Some water gets into the palm of our prosthetic hand, and the board's seven connectors are its only bare metal. Design a removable cover for them, 120 a year.

Datum: the wrist connector's centreline, on the board's surface.

- Six motor connectors in a row, at 17, 10, 3, -4, -11 and -18 mm across. Each is 6.3 mm high: 2.9 mm wide and 8 mm long up to 4.25 mm, and 2.6 mm by 7 mm above that. A 1.6 mm lead leaves the middle of each top.
- Wrist connector: 10.2 mm from the row toward the wrist, 11 mm wide, 7 mm long, 2 mm high. Six 1.1 mm wires at 1.5 mm pitch leave its wrist end at half height. The board ends 0.3 mm beyond it.
- Screw heads 4 mm across stand at ±16 mm, 8.2 mm from the row toward the wrist. On the other side a grommet begins 7.3 mm from the row.

The leads are already plugged in when the cover goes on. It must come off for service without tools.

The cover has to grip seven hard blocks, seal against a flat board and peel off by hand. Silicone does this without clips, and 120 a year suit a simple mould.

Each pocket is 0.2 mm smaller per side than its connector at its widest, so the boot holds by its own stretch. Outer walls are 1.8 mm and the roof 1 mm. The row's block is 11.2 mm wide, which stays clear of the screw heads and the grommet. A lower block, 3 mm high, covers the wrist connector.

Each motor lead has a 1.6 mm hole in the roof, slit with a knife so that the boot can go on over fitted leads. The slit runs from the hole across the roof, and down the wall on the grommet's side to the foot. The wrist wires leave through one slot 8.6 mm wide. Round the foot of each connector the pocket opens out to 0.7 mm clear of it. The boot is packed with PFPE grease, which fills what the rubber does not touch. Silicone grease will not do: it soaks into silicone rubber, swells it and loosens its grip.

At the wrist end the boot hangs 1.3 mm past the board's edge, and its foot lies on nothing. There grease alone keeps the water out: fill that end flush once the boot is on, and again each time it has been off.

CAD program (build123d, mm):

```python
"""Plug boot. Packed with PFPE grease, it grips the plugs and lies on the varnish round them, except past the board's edge at the wrist end; a knife slit lets each lead into its hole.

X runs toward the wrist, with the wrist connector's middle at X = -16.5; Y runs across from its centreline, and Z up from the board's surface.
"""

from build123d import *

ON_TOP = (Align.CENTER, Align.CENTER, Align.MIN)
LEAD_D = 1.6  # a motor's lead: two cores of AWG 28 (0.6) and four of AWG 32 (0.4), laid up to 1.4, in a PTFE wrap
WRIST_WIRE_D = 1.1
WRIST_PITCH = 1.5
SOCKET_Y, SOCKET_Z = -26.7, {"index": 17, "middle": 10, "thumb": 3, "ring": -4, "little": -11, "swing": -18}
MOTOR_PLUG, WRIST_PLUG, WRIST_PLUG_Y = (8, 2.9, 6.3), (11, 7, 2), -16.5  # JST SH and Molex Pico-Lock, mated
BOOT_WALL, BOOT_ROOF, BOOT_GRIP, BOOT_RELIEF = 1.6, 1, 0.2, 0.7


def block(x, y, z):
    """A box between pairs of limits."""
    return Solid.make_box(x[1] - x[0], y[1] - y[0], z[1] - z[0], Plane((x[0], y[0], z[0])))


def rounded_prism(size, radius, more, z0, z1):
    """A rectangle with round corners, larger by so much all round."""
    with BuildPart() as part:
        with BuildSketch(Plane.XY.offset(z0)):
            RectangleRounded(size[0] + 2 * more, size[1] + 2 * more, radius + more)
        extrude(amount=z1 - z0)
    return part.part


def plug_blocks(more, height=None):
    """The board's seven plugs, larger by so much all round."""
    sizes = [*((SOCKET_Y, z, *MOTOR_PLUG) for z in SOCKET_Z.values()), (WRIST_PLUG_Y, 0, WRIST_PLUG[1], WRIST_PLUG[0], WRIST_PLUG[2])]
    return [block((x - a / 2 - more, x + a / 2 + more), (y - b / 2 - more, y + b / 2 + more), (0, height or h)) for x, y, a, b, h in sizes]


def boot_hull():
    (length, width, height), rows, half = MOTOR_PLUG, SOCKET_Z.values(), WRIST_PLUG[0] / 2 + BOOT_WALL
    with BuildPart() as hull:
        with Locations((SOCKET_Y, (min(rows) + max(rows)) / 2)):
            add(rounded_prism((length, max(rows) - min(rows) + width), 0, BOOT_WALL, 0, height + BOOT_ROOF))
        add(block((SOCKET_Y, WRIST_PLUG_Y + WRIST_PLUG[1] / 2 + BOOT_WALL), (-half, half), (0, WRIST_PLUG[2] + BOOT_ROOF)))
    return hull.part


wires = (5 * WRIST_PITCH + WRIST_WIRE_D) / 2
with BuildPart() as boot:
    add(boot_hull())
    add(plug_blocks(-BOOT_GRIP), mode=Mode.SUBTRACT)
    add(plug_blocks(BOOT_RELIEF, BOOT_RELIEF), mode=Mode.SUBTRACT)
    add(block((WRIST_PLUG_Y, 0), (-wires, wires), (0, (WRIST_PLUG[2] + WRIST_WIRE_D) / 2)), mode=Mode.SUBTRACT)
    with Locations([(SOCKET_Y, z, MOTOR_PLUG[2]) for z in SOCKET_Z.values()]):
        Cylinder(LEAD_D / 2, BOOT_ROOF, align=ON_TOP, mode=Mode.SUBTRACT)

result = boot.part
```
